The battery bay of a driverless truck needs a door on each side that one person can lift away. Both should be the same part.

The datum is the midpoint between two pegs on the battery tray, at the level that the door stands on. The pegs are 10 mm in diameter, 6 high and 180 apart. The cabinet's opening runs from 176 on one side to 177 on the other, and a fixed rail hangs 799 above. The outer face may stand up to 14 outside the pegs' line. The cabinet's posts begin 8 inside it.

A flush pull, 63.4 x 25.4, goes through the door 538 up and is screwed to the tray. On the right side only, a fixed cable guide crosses the door's front edge between 669 and 705 up. It stands out to 9 from the pegs' line.

The door carries no load, but it mustn't drum or flex. We make 80 a year.

To come off without hinges or tools beyond the pull's screw, the door stands over the pegs. Lifting it takes 6 mm. At 788 high it has 11 under the rail.

It is a shallow pan of 2 mm DC01, 345 wide, with all four edges folded in by 19. The folds stiffen the flat face, and the lower one is the foot that stands on the tray. That foot has two 10.5 holes, 12 behind the outer face, which puts the face 12 outside the pegs' line. Its inside then passes the cable guide with 1 mm.

Folds 20 deep would end 8 inside the pegs' line, just where the posts begin. That would leave no gap for the powder, or for a tray that stands a little to one side, and the door could bind before it drops over its pegs. At 19 deep they leave 1 to the posts, and 1.75 of sheet behind the peg holes.

The guide would still hit the folded front edge, so a notch 6 wide is cut there. It starts 14 below the guide, because the door rises past it when lifted, and ends 3 above. On the left door the same notch comes at the rear and does nothing, which costs less than a second pattern.

A 64 x 26 window takes the pull. It is cut by laser and folded on a press brake. Its four corners are TIG-welded and ground flush before the white powder goes on.

The model, in CadQuery:

```python
"""Door. Lifts off: it stands over two pegs of the tray, and its latch clings to the tray by magnets until it is screwed on.

Here y runs up and z outward. The origin is at the foot of the outer face, 12 outside the midpoint between the pegs.
"""

import cadquery as cq

SIDES = (1, -1)
SKIN, WALL = 2, 3  # sheet of the covers, and of what carries them
SEAM = 0.2  # gap at a welded sheet corner
DECK_Z = 380
TRACK_Z = DECK_Z + 15
TRACK_D = 26
COVER_HALF = 420
POST_X = COVER_HALF - SKIN
DOOR_X = 438
DOOR_W = 345
DOOR_TOP = 1200
LATCH_Z = 950
LATCH = (64, 26)
DOOR_LIFT = 14
POST_GAP = 1  # from the folds to the posts, for the powder and the tray's position
LEAD_Z = (1090, 1108)
LEAD_ROOM = 11
TRAY_T = 4
TRAY_Z = TRACK_Z + TRACK_D // 2 + TRAY_T
PEG_X = 426
PEG_SPREAD = 90
PEG_D = 10


def block(xs, ys, zs):
    size = [b - a for a, b in (xs, ys, zs)]
    return cq.Workplane("XY").box(*size).translate((sum(xs) / 2, sum(ys) / 2, sum(zs) / 2))


def span(middle, size):
    return middle - size / 2, middle + size / 2


def channel(plane, width, length, bottom):
    """The outer sheet with two opposite folds, which run on past their bends to the corner seams."""
    a, t, r = width / 2, SKIN, 2 * SKIN
    sheet = (
        plane.moveTo(-a, bottom)
        .lineTo(-a, -r)
        .tangentArcPoint((-a + r, 0), relative=False)
        .lineTo(a - r, 0)
        .tangentArcPoint((a, -r), relative=False)
        .lineTo(a, bottom)
        .lineTo(a - t, bottom)
        .lineTo(a - t, -r)
        .tangentArcPoint((a - r, -t), relative=False)
        .lineTo(-a + r, -t)
        .tangentArcPoint((-a + t, -r), relative=False)
        .lineTo(-a + t, bottom)
        .close()
        .extrude(length / 2 - r, both=True)
    )
    folds = (
        cq.Workplane(plane.plane)
        .pushPoints([(s * (a - t / 2), (bottom - r) / 2) for s in SIDES])
        .rect(t, -r - bottom)
        .extrude(length / 2 - t - SEAM / 2, both=True)
    )
    return sheet.union(folds)


LEAD_GUIDE_H = LEAD_Z[1] - LEAD_Z[0] + LEAD_ROOM + 2 * WALL

xs, ys, zs = span(0, DOOR_W), (0, DOOR_TOP - TRAY_Z), (POST_X + POST_GAP - DOOR_X, 0)
low, high = span(sum(LEAD_Z) / 2 - TRAY_Z, LEAD_GUIDE_H)
middle = (0, sum(ys) / 2, 0)

door = channel(cq.Workplane("XZ", origin=middle), DOOR_W, ys[1], zs[0]).union(
    channel(cq.Workplane("YZ", origin=middle), ys[1], DOOR_W, zs[0])
)

latch_window = (
    cq.Workplane("XY")
    .box(*LATCH, 4 * SKIN)
    .edges("|Z")
    .fillet(3)
    .translate((0, LATCH_Z - TRAY_Z, 0))
)
peg_holes = (
    cq.Workplane("XZ")
    .pushPoints([(s * PEG_SPREAD, PEG_X - DOOR_X) for s in SIDES])
    .circle((PEG_D + 0.5) / 2)
    .extrude(2 * SKIN, both=True)
)
door = door.cut(latch_window).cut(peg_holes)
door = door.cut(block((xs[0], xs[0] + 3 * SKIN), (low - DOOR_LIFT, high + 3), zs))  # clears the guide of the battery's leads

result = door
```
